- Closes half of the gap between an oven's back panel and the hot vacuum port that passes through it. Two make the set, so 1,200 are needed a year.
- Datum: the port's axis, on the panel's outer face, in mm.
- Back panel: an opening 60 across, with pilot holes for 3.5 tapping screws at 44 to each side, 9 and 44 above and below the axis.
- Port: a tube 22.2 across, with a 40 flange welded on further out. The plates are fitted after the panel, with the flange in place.
- The tube can reach about 200 °C and must touch nothing. It may sit 0.8 off centre, and as the chamber heats it slides rearward by about 1 and rises by about 0.5.
- The fan's lower edge is 71 above the axis.
- Fingers must not get past the plates. They carry no load.

A ring in one piece can't pass the 40 mm flange and still fit closely round a 22.2 mm tube. So the cover is split across the middle into two equal halves, the second being the first given half a turn.

Each half is 105 mm wide and 52 mm high, with half of a 25.2 mm hole in its straight edge. That leaves 1.5 mm round the tube, which may stand 0.8 mm off centre and rise 0.5 mm when hot, 1.3 mm in all. The last 0.2 mm is less than the 0.5 mm of play that the 4.5 mm holes have on their 3.5 mm screws. So each half must be slid until the gap round the cold tube is as even as that play allows, and only then screwed tight. The tube then stands at most 0.3 mm off the hole's centre when cold and 0.8 mm when hot, so hot steel doesn't touch the paint. The gap is far too small for a finger. A straight hole also lets the tube slide as it grows.

Together the halves cover the 60 mm opening by 22 mm all round, which gives the screws solid sheet. Two of each half's four screws sit 9 mm from the split and hold that edge flat. With nothing to carry, 1.21 mm DC01 steel is enough. It is laser-cut, tumbled to take the edges off, and powder coated.

The part in OpenSCAD (millimetres):

```openscad
// Port plate. One of two halves that close the back panel round the port's tube.

$fn = 96;

SIDES = [-1, 1];
SHEET = 1.21;
CORNER_GAP = 0.2;
TAPPING_CLEAR = 4.5;
PORT_PLATE = 105;
PORT_PLATE_SCREWS = [for (s = SIDES, v = [9, 44]) [s * 44, v]];
PORT_D = 22.225;

module rounded_square(size, r) {
    offset(r = r) square(size - 2 * r, center = true);
}

linear_extrude(SHEET)
    difference() {
        rounded_square(PORT_PLATE, 6);
        circle(PORT_D / 2 + 1.5);
        // the other half, and the gap
        translate([-PORT_PLATE, -PORT_PLATE])
            square([2 * PORT_PLATE, PORT_PLATE + CORNER_GAP]);
        for (p = PORT_PLATE_SCREWS)
            translate(p) circle(TAPPING_CLEAR / 2);
    }
```
